The eye is the rear pivot of a robot's balancing cylinder, which pulls on it with up to 52 kN while it rocks a few degrees at every move. From the pivot's axis, the cylinder's tube, 75 mm outside and 63 mm inside, is welded on with its end face 60 mm forward; the pivot is a roller bearing of 50 x 80 x 40 mm that needs grease from above, held by collars 59 mm across that reach in from both sides, and the robot's column stands 43 mm to one side of the bearing's middle. Air behind the piston, about 66 l/min, must leave downward through a filter with an M16 x 1.5 thread; dusty and wet, 300 a year.

The tube is welded on, so the eye is S355 like the tube. At 80 mm thick, flame cutting gives the outline cheaply, and only the functional faces are machined.

Eighty millimetres covers the 75 mm tube, so the weld has a seat all round, and leaves 3 mm to the column. The rear is round, 120 mm across, which leaves 20 mm of wall beside the bearing: 52 kN over 2 × 20 × 80 mm is 16 MPa.

The bearing presses in against a shoulder with a 72 mm opening, which also lets the 59 mm collar through. Its seat is bored after welding, when heat can no longer spoil the fit.

A 4 mm hole with an M6 thread brings grease from the top. For the air, a 9 mm hole enters from the tube's face, 25 mm below the axis, and meets a 10 mm hole from below. That one ends in the filter's thread, on a 30 mm spot face, so dirt and water fall away from it.

The model, in CadQuery:

```python
"""Balancer eye. z runs along the pivot's axis from the bearing's middle, x forward to the tube, and y up; the column stands toward -z."""

import cadquery as cq

LEAD_IN = 0.6
SNUG = 0.02
PITCH = {6: 1}
FINE = 1.5
SPOT_FACE = 2
REAR_BEARING = (50, 80, 40)
REAR_EYE_D = 120
REAR_EYE_W = 80
REAR_EYE_FLAT = 60
DRILL_TIP = 0.36  # height of a drill's point over its radius


def grease_way(eye, bearing):
    """From the top of an eye to the groove round its bearing."""
    r, core, way = 3, (6 - PITCH[6]) / 2, 2
    depth = 7
    drilled = depth + 2 * PITCH[6]
    end = (eye - bearing[1]) / 2 + 1
    return (
        cq.Workplane("XY", origin=(0, eye / 2, 0))
        .polyline([
            (0, 0), (r, 0), (r, -depth), (core, -depth), (core, -drilled),
            (way, -drilled - DRILL_TIP * (core - way)), (way, -end), (0, -end),
        ])
        .close()
        .revolve(360, (0, 0), (0, 1))
    )


VENT_X, VENT_Y, VENT_D, BREATHER_D = 46, -25, 10, 16  # the room behind the piston breathes downward through a filter: 66 l/min at the robot arm's full speed


def breather_seat():
    """Spot face, thread and vent, upward from the bottom of the eye."""
    r, core, vent = BREATHER_D / 2, (BREATHER_D - FINE) / 2, VENT_D / 2
    depth = 13
    drilled = depth + 2 * FINE
    end = REAR_EYE_D / 2 + VENT_Y + 3
    return (
        cq.Workplane("XY", origin=(VENT_X, SPOT_FACE - REAR_EYE_D / 2, 0))
        .polyline([
            (0, -SPOT_FACE - 1), (15, -SPOT_FACE - 1), (15, 0),
            (r, 0), (r, depth), (core, depth), (core, drilled),
            (vent, drilled + DRILL_TIP * (core - vent)), (vent, end), (0, end + DRILL_TIP * vent),
        ])
        .close()
        .revolve(360, (0, 0), (0, 1))
    )


def vent_way():
    """From the flat back to the vent."""
    r = (VENT_D - 1) / 2
    depth = REAR_EYE_FLAT - VENT_X
    return (
        cq.Workplane("XY", origin=(REAR_EYE_FLAT, VENT_Y, 0))
        .polyline([(0, 0), (0, r), (-depth, r), (-depth - DRILL_TIP * r, 0)])
        .close()
        .revolve(360, (0, 0), (1, 0))
    )


_, bearing_d, bearing_w = REAR_BEARING

eye = (
    cq.Workplane("XY")
    .moveTo(0, -REAR_EYE_D / 2)
    .lineTo(REAR_EYE_FLAT, -REAR_EYE_D / 2)
    .lineTo(REAR_EYE_FLAT, REAR_EYE_D / 2)
    .lineTo(0, REAR_EYE_D / 2)
    .threePointArc((-REAR_EYE_D / 2, 0), (0, -REAR_EYE_D / 2))
    .close()
    .extrude(REAR_EYE_W / 2, both=True)
    .edges("|Z and >X")
    .fillet(4)
)

# The outer ring is pressed in as far as a shoulder.
eye = (
    eye.faces(">Z")
    .workplane(origin=(0, 0, 0))
    .hole(bearing_d - SNUG, (REAR_EYE_W + bearing_w) / 2)  # ISO 286 N7
    .faces(">Z")
    .workplane(origin=(0, 0, 0))
    .hole(bearing_d - 8)
    .faces(">Z")
    .edges(cq.selectors.RadiusNthSelector(1))
    .chamfer(LEAD_IN)
)

eye = eye.cut(grease_way(REAR_EYE_D, REAR_BEARING)).cut(breather_seat()).cut(vent_way())

result = eye
```
